- A control horn sits under a thin foam flap. Its two pegs come up through the flap, and this piece holds them on top.
- Datum: floor of the seat in the flap's upper face, midway between the pegs.
- Pegs: nylon, 1.8 mm across, 7 apart, ending 1.5 above the floor.
- Seat: 13.2 x 4.2 with round ends.
- Pull on one peg: 3 N in flight, over 20 N if the flap jams and the servo stalls.
- The foam yields near 0.2 MPa.
- It lies in the airstream, so keep it low.
- Two per aircraft, 40,000 a year.

Spreading the pegs' pull over soft foam is the whole task. The plate fills its seat, 13 x 4 with round ends, and about 21 mm² of it serves each peg. In flight that is 3 / 21 = 0.14 MPa, below the foam's limit. A stalled servo brings over 20 / 21 = 0.95 MPa, nearly five times the limit: the plate sinks into the foam and can leave the horn loose. To hold that, each peg would need 100 mm² or more, and the seat has no room for it. I accept the damage, but not a flight with it: the aircraft's manual must say that after any jam the horn is rocked by hand, and that a wing whose horn moves in the foam is replaced before the next flight.

The plate is only 0.7 thick, too little depth for glue. A small cone round each hole raises it to 1.5, level with the peg's end. The holes are 2.0, which leaves 0.1 all round for adhesive.

It is moulded in nylon like the pegs, parted through the plate, and the cones' slope is their draft.

CAD program (FreeCAD, mm):

```python
"""Horn keeper."""

import FreeCAD as App
import Part
from FreeCAD import Vector

ELEVON_RIBS = (8.5, 15.5)
PEG_D, PEG_TOP, KEEPER_Z, KEEPER_W, KEEPER_T = 1.8, 2, 0.5, 4, 0.7

gap = ELEVON_RIBS[1] - ELEVON_RIBS[0]
r = KEEPER_W / 2
y = (gap + 2) / 2
outline = Part.Wire([
    Part.LineSegment(Vector(r, -y, 0), Vector(r, y, 0)).toShape(),
    Part.Arc(Vector(r, y, 0), Vector(0, y + r, 0), Vector(-r, y, 0)).toShape(),
    Part.LineSegment(Vector(-r, y, 0), Vector(-r, -y, 0)).toShape(),
    Part.Arc(Vector(-r, -y, 0), Vector(0, -y - r, 0), Vector(r, -y, 0)).toShape(),
])
keeper = Part.Face(outline).extrude(Vector(0, 0, KEEPER_T))

centres = [Vector(0, -gap / 2, 0), Vector(0, gap / 2, 0)]
bosses = [Part.makeCone(KEEPER_W / 2 - 0.1, KEEPER_W / 2 - 0.3, PEG_TOP - KEEPER_Z, c) for c in centres]
keeper = keeper.multiFuse(bosses).removeSplitter()
for c in centres:
    keeper = keeper.cut(Part.makeCylinder(PEG_D / 2 + 0.1, 6, c - Vector(0, 0, 3)))

result = keeper
Part.show(result)
```
